This part is the deck of a 2 inch quadcopter frame and carries its four motors. From the deck's centre, x forward, the motor axes are at x ±27.5, y ±40.6 mm; each motor has four M2 screws on a 9 mm circle, in line with x and y, and a 3.5 mm shaft clip in the middle. Circuit boards use M2 holes on a 20 mm square, or on a square of 25.5 to 26.5 mm turned by 45 degrees. M2 screws hold upright posts at (20, ±10) and (-34, ±8.2). Two upright plates, 1.5 mm thick and centred on y ±9, stand in it with tabs from x 25.6 to 31.1 and from 35.4 forward, and must not rock. A landing puts 21 N upward on one motor. The part should be light and cheap, since crashes use it up: 500 a year.

The load sits far out on a thin part, so bending of the arms decides it. Phenolic laminate, 3 mm thick, is cheap and is drilled, routed and chamfered in one set-up.

One 3 mm strut would see 21 N x 24.6 mm / 4.3 mm³ = 120 MPa at its root, about its breaking stress. Each motor pad therefore hangs on two struts: one straight across, 3 mm wide, and one at 45 degrees, 3.3 mm wide, which ends at the hip beside the boards. Triangular windows between them save mass, as do the openings under the boards.

The pads reach 7.3 mm from the motor's axis in three lobes, and the fourth screw sits where the struts meet. This leaves 1.7 mm outside each 2.2 mm hole. Short slots take the range of the larger board pattern.

The closed tab slots are 5.47 mm long for 5.5 mm tabs, a thumb press. Dog-bone corners let the tabs bear on flat ends.

CAD program (build123d, mm):

```python
"""Bottom plate."""

from math import cos, radians, sin, sqrt, tan
from build123d import *

BOTTOM_T = 3
SIDE_T = 1.5
MOTOR_DIAGONAL, MOTOR_X = 98, 27.5
MOTOR_Y = sqrt((MOTOR_DIAGONAL / 2) ** 2 - MOTOR_X**2)
MOTORS = [(end * MOTOR_X, side * MOTOR_Y) for end in (1, -1) for side in (1, -1)]
MOTOR_PCD, MOTOR_CLIP_D, M2_HOLE = 9, 4.2, 2.2
LOBE_REACH, LOBE_R, LOBE_ANGLE, LOBE_BLEND = 7.3, 2.7, 30, 5
BOARD_SQUARE = 20
WHOOP_SQUARES = (25.5, 26.5)
FRONT_POST, REAR_POST = (20, 10), (-34, 8.2)
POSTS = [(x, side * y) for x, y in (FRONT_POST, REAR_POST) for side in (1, -1)]
CAMERA_W = 14
CUSHION_T = 1.25
SIDE_Y = CAMERA_W / 2 + CUSHION_T + SIDE_T / 2
TAB_X0 = 25.6
TAB_X1 = 31.1
NOSE_TAB_X = 35.4
SLOT_W = SIDE_T + 0.02  # gauged with the side plates' sheet
TAB_PRESS = 0.03  # the rear tabs are so much longer than their slots: they push in by thumb and stand by themselves
RELIEF_R, DOG_BONE_ANGLE = 0.55, 20  # in the slots' corners
NOSE_X = 37.5
NOSE = [(NOSE_X, 12.2, 1.4), (NOSE_X, 7.2, 0.8), (33, 4.2, 7)]
EDGE_CHAMFER = 0.4
STRUT_W, DIAGONAL_W, STRUT_X, STRUT_ROOT_Y, STRUT_ROOT_R = 3, 3.3, 28.3, 12.4, 3
STERN = (-36.5, 11.2, 2.5)
HIP, HIP_VALLEY_X, HIP_VALLEY_R = (0, 21.6, 2.6), 3.9, 2.2
WINDOW_TIP_R, WINDOW_HEEL_R = 2.4, 2.5
FRONT_WINDOW = [(STRUT_X - STRUT_W / 2, 12.4, 4), (12.5, 12.3, 3), (10.4, 13.3, 3), (6.6, 13.1, 1.8)]
REAR_WINDOW = [(STRUT_X - STRUT_W / 2, 10.7, 3.8), (14, 10.7, 4), (11.3, 13.1, 3), (8.2, 13.8, 2)]
FRONT_HEEL_X, REAR_HEEL_X = 6.2, 7.4
REAR_HOLE_X, REAR_HOLE_D = -27, 12.4
OBLONG_X, OBLONG_SIZE, OBLONG_R = -13.4, (5.7, 13), 2.5
FORK_X0, FORK_Y, FORK_W, FORK_R, TONGUE_X = 11.7, 4.1, 2.9, 1.4, 21
FORK_X1 = 29.5
VENT_W, VENT_TIP_R = 2.3, 0.4
VENT_PATHS = [  # centre lines of the S-shaped vents
    [(-6.6, 5.9, 0), (-2.6, -8.1, 0)],
    [(-2.6, -8.1, 0), (0.5, -4.2, 1.5), (-3.7, 10.7, 3.9), (3.8, 10.7, 3.5), (5.3, 8.1, 0)],
    [(1.4, 6.7, 0), (4.9, -6, 0)],
    [(6.3, 4.4, 0), (8.3, -2.2, 6), (-0.9, -12.8, 0)],
]


def outline(corners):
    """A face through corners (x, y, radius)."""
    with BuildSketch(mode=Mode.PRIVATE) as shape:
        with BuildLine():
            Polyline([corner[:2] for corner in corners], close=True)
        make_face()
        for x, y, radius in corners:
            if radius:
                fillet(shape.vertices().sort_by_distance((x, y, 0))[0], radius)
    face = shape.face()
    return face if face.normal_at().Z > 0 else -face


def both_sides(corners):
    """The corners of the left half, followed by their mirror images."""
    return corners + [(x, -y, radius) for x, y, radius in reversed(corners) if y]


def lobe_points(reach, tip_r):
    """How far from the motor axis a lobe's flanks meet, and the x and y at which two lobes meet."""
    apex = reach - tip_r + tip_r / sin(radians(LOBE_ANGLE))
    slope = tan(radians(LOBE_ANGLE))
    return apex, apex * slope / (1 + slope)


def on_diagonal(x, edge, radius):
    """A corner on the outer (1) or inner (-1) edge of the 45 degree strut."""
    return x, x + MOTOR_Y - MOTOR_X + edge * DIAGONAL_W / sqrt(2), radius


def arm_corners(end):
    """Round the front (1) or rear (-1) left motor pad."""
    apex, valley = lobe_points(LOBE_REACH, LOBE_R)
    slope = tan(radians(LOBE_ANGLE))
    inner, outer = MOTOR_X - LOBE_REACH, STRUT_X + STRUT_W / 2
    corners = [
        on_diagonal(HIP_VALLEY_X, 1, HIP_VALLEY_R),
        on_diagonal(inner, 1, LOBE_BLEND),
        (inner, MOTOR_Y + (apex - LOBE_REACH) * slope, LOBE_R),
        (MOTOR_X - valley, MOTOR_Y + valley, LOBE_BLEND),
        (MOTOR_X, MOTOR_Y + apex, LOBE_R),
        (MOTOR_X + valley, MOTOR_Y + valley, LOBE_BLEND),
        (MOTOR_X + apex, MOTOR_Y, LOBE_R),
        (outer, MOTOR_Y - (MOTOR_X + apex - outer) * slope, LOBE_BLEND),
        (outer, STRUT_ROOT_Y, STRUT_ROOT_R),
    ]
    return [(end * x, y, radius) for x, y, radius in corners][::end]


def bottom_rim():
    return outline(both_sides([STERN, *arm_corners(-1), HIP, *arm_corners(1), *NOSE]))


def arm_windows():
    """The four triangles between the struts."""
    tip = on_diagonal(STRUT_X - STRUT_W / 2, -1, WINDOW_TIP_R)
    front = [tip, *FRONT_WINDOW, on_diagonal(FRONT_HEEL_X, -1, WINDOW_HEEL_R)]
    rear = [tip, *REAR_WINDOW, on_diagonal(REAR_HEEL_X, -1, WINDOW_HEEL_R)]
    return [outline([(end * x, side * y, radius) for x, y, radius in corners]) for end, corners in ((1, front), (-1, rear)) for side in (1, -1)]


def deck_openings():
    """Under the boards: two interlocking vents, a fork in front, an oblong and a round opening behind."""
    inner, outer = FORK_Y - FORK_W / 2, FORK_Y + FORK_W / 2
    fork = [(TONGUE_X, inner, OBLONG_R), (FORK_X0, inner, FORK_R), (FORK_X0, outer, FORK_R), (FORK_X1, outer, OBLONG_R)]
    with BuildSketch(mode=Mode.PRIVATE) as openings:
        for path in VENT_PATHS:
            points, radii = [Vector(x, y) for x, y, _ in path], [radius for _, _, radius in path[1:-1]]
            if radii:
                with BuildLine(mode=Mode.PRIVATE) as centre:
                    FilletPolyline(points, radius=radii)
                SlotArc(centre.wire(), VENT_W)
            else:
                SlotCenterPoint((points[0] + points[1]) / 2, points[1], VENT_W)
        fillet(sharp_corners(openings.sketch), VENT_TIP_R)
        add(outline(both_sides(fork)))
        with Locations((OBLONG_X, 0)):
            RectangleRounded(*OBLONG_SIZE, OBLONG_R)
        with Locations((REAR_HOLE_X, 0)):
            Circle(REAR_HOLE_D / 2)
    return openings.faces()


def sharp_corners(sketch):
    """The vertices at which a sketch's edges don't run on smoothly."""
    corners = []
    for vertex in sketch.vertices():
        a, b = (edge.tangent_at(vertex.center()) for edge in sketch.edges() if vertex in edge.vertices())
        if a.cross(b).length > 0.1:
            corners.append(vertex)
    return corners


def whoop_holes():
    """Short slots that take both of the larger board patterns."""
    near, far = (side / sqrt(2) for side in WHOOP_SQUARES)
    with BuildSketch(mode=Mode.PRIVATE) as holes:
        with PolarLocations((near + far) / 2, 4):
            SlotCenterToCenter(far - near, M2_HOLE)
    return holes.faces()


def tab_slots():
    """For each side plate a closed slot, and one that is open to the nose. Dog-bones let the tabs bear on flat ends."""
    rear, front, nose = TAB_X0 + TAB_PRESS / 2, TAB_X1 - TAB_PRESS / 2, NOSE_TAB_X - TAB_PRESS
    along, across = RELIEF_R * cos(radians(DOG_BONE_ANGLE)), SLOT_W / 2 - RELIEF_R * sin(radians(DOG_BONE_ANGLE))
    with BuildSketch(mode=Mode.PRIVATE) as slots:
        with Locations([(0, side * SIDE_Y) for side in (1, -1)]):
            with Locations(((rear + front) / 2, 0)):
                Rectangle(front - rear, SLOT_W)
            with Locations((nose, 0)):
                Rectangle(2 * (NOSE_X - nose), SLOT_W, align=(Align.MIN, Align.CENTER))
            with Locations([(x, y) for x in (rear + along, front - along, nose + along) for y in (across, -across)]):
                Circle(RELIEF_R)
    return slots.faces()


with BuildPart() as plate:
    with BuildSketch():
        add(bottom_rim())
        add(arm_windows(), mode=Mode.SUBTRACT)
    extrude(amount=BOTTOM_T)
    chamfer(plate.edges().group_by(Axis.Z)[-1], EDGE_CHAMFER)
    with BuildSketch():
        add(deck_openings())
        add(whoop_holes())
        add(tab_slots())
    extrude(amount=BOTTOM_T, mode=Mode.SUBTRACT)
    with Locations(MOTORS):
        Hole(MOTOR_CLIP_D / 2)
        with PolarLocations(MOTOR_PCD / 2, 4):
            Hole(M2_HOLE / 2)
    with GridLocations(BOARD_SQUARE, BOARD_SQUARE, 2, 2):
        Hole(M2_HOLE / 2)
    with Locations(POSTS):
        Hole(M2_HOLE / 2)

result = plate.part
```
